- Purpose: hold a turbo pump down in its cradle. Claws at its flange help if the rotor seizes.
- Datum: the pump's axis, which is level. The casing is a plain cylinder of 240 mm diameter, and the pump weighs about 32 kg.
- The cradle has two saddles under the pump, each 30 mm wide along the axis. One of these parts goes over the pump at each.
- Each saddle has a flat ear on either side, 40 mm below the axis and reaching out to 160 mm.
- An M12 stud stands in each ear, 143 mm from the axis, and rises 22 mm above it. Its nut is 10.8 mm high and 18 mm across flats.
- Load: none in normal running, since the saddles carry the weight. The jolt of a seized rotor is not known and will be tested.
- The pump must lift out upward for service.
- Dry indoor air; 80 a year.

The strap has to follow a cylinder and end in two flat feet, so it is one strip of sheet: laser-cut with its holes, folded at both ends and rolled. That needs no dedicated tool.

I use 2 mm stainless 304. It rolls cold to the casing's radius, is tough enough to stretch before it breaks, and needs no paint that would rub off on the pump.

The half hoop has the casing's 240 mm inside diameter and ends level with the axis. Straight legs lead down toward the ears, 40 mm below, and the feet reach out to 160 mm as the ears do. Holes of 13.5 mm clear the M12 studs.

The undersides of the feet lie 38 mm below the axis, which gives the nuts 2 mm to draw the strap tight. At 40 mm the feet would meet the ears just as the hoop meets the casing, so the nuts would put no pull on the pump, and a hoop rolled slightly large would stay loose. If the hoop is rolled true, the feet bend down as the nuts are tightened. Gap, foot and nut take 2 + 2 + 10.8 = 14.8 mm of the stud's 22 mm.

The strip is 30 mm wide like the saddle, which leaves 6 mm beside each flat of the nut. In a hard jolt the feet would bend first. In tension each leg has 30 x 2 = 60 mm².

The model, in CadQuery:

```python
"""Pump strap."""

import cadquery as cq

SIDES = (-1, 1)  # left, right

CLEARANCE = {3: 3.4, 4: 4.5, 5: 5.5, 6: 6.6, 8: 9, 10: 11, 12: 13.5}
TURBO_D = 240
SADDLE_HALF = 160
SADDLE_T = 30
SADDLE_DROP = 40
STUD_Y = 143
BAND_STRAP_T = 2
FOOT_GAP = 2  # between foot and ear, for the nuts to draw the strap tight

r, foot = (TURBO_D + BAND_STRAP_T) / 2, FOOT_GAP + BAND_STRAP_T / 2 - SADDLE_DROP
inner, outer = r - BAND_STRAP_T / 2, r + BAND_STRAP_T / 2
bottom, top = foot - BAND_STRAP_T / 2, foot + BAND_STRAP_T / 2

# centre of the bend between band and foot, with an inside radius of BAND_STRAP_T
bend_x, bend_y = r + 1.5 * BAND_STRAP_T, foot + 1.5 * BAND_STRAP_T

strap = (
    cq.Workplane("XY")
    # inside of the band and underside of the feet
    .moveTo(SADDLE_HALF, bottom)
    .lineTo(bend_x, bottom)
    .tangentArcPoint((inner, bend_y), relative=False)
    .lineTo(inner, 0)
    .threePointArc((0, inner), (-inner, 0))
    .lineTo(-inner, bend_y)
    .tangentArcPoint((-bend_x, bottom), relative=False)
    .lineTo(-SADDLE_HALF, bottom)
    # outside of the band and top of the feet
    .lineTo(-SADDLE_HALF, top)
    .lineTo(-bend_x, top)
    .tangentArcPoint((-outer, bend_y), relative=False)
    .lineTo(-outer, 0)
    .threePointArc((0, outer), (outer, 0))
    .lineTo(outer, bend_y)
    .tangentArcPoint((bend_x, top), relative=False)
    .lineTo(SADDLE_HALF, top)
    .close()
    .extrude(SADDLE_T)
)

# stud holes through the feet
studs = (
    cq.Workplane("XZ", origin=(0, bottom, SADDLE_T / 2))
    .pushPoints([(s * STUD_Y, 0) for s in SIDES])
    .circle(CLEARANCE[12] / 2)
    .extrude(-BAND_STRAP_T)
)

result = strap.cut(studs)
```
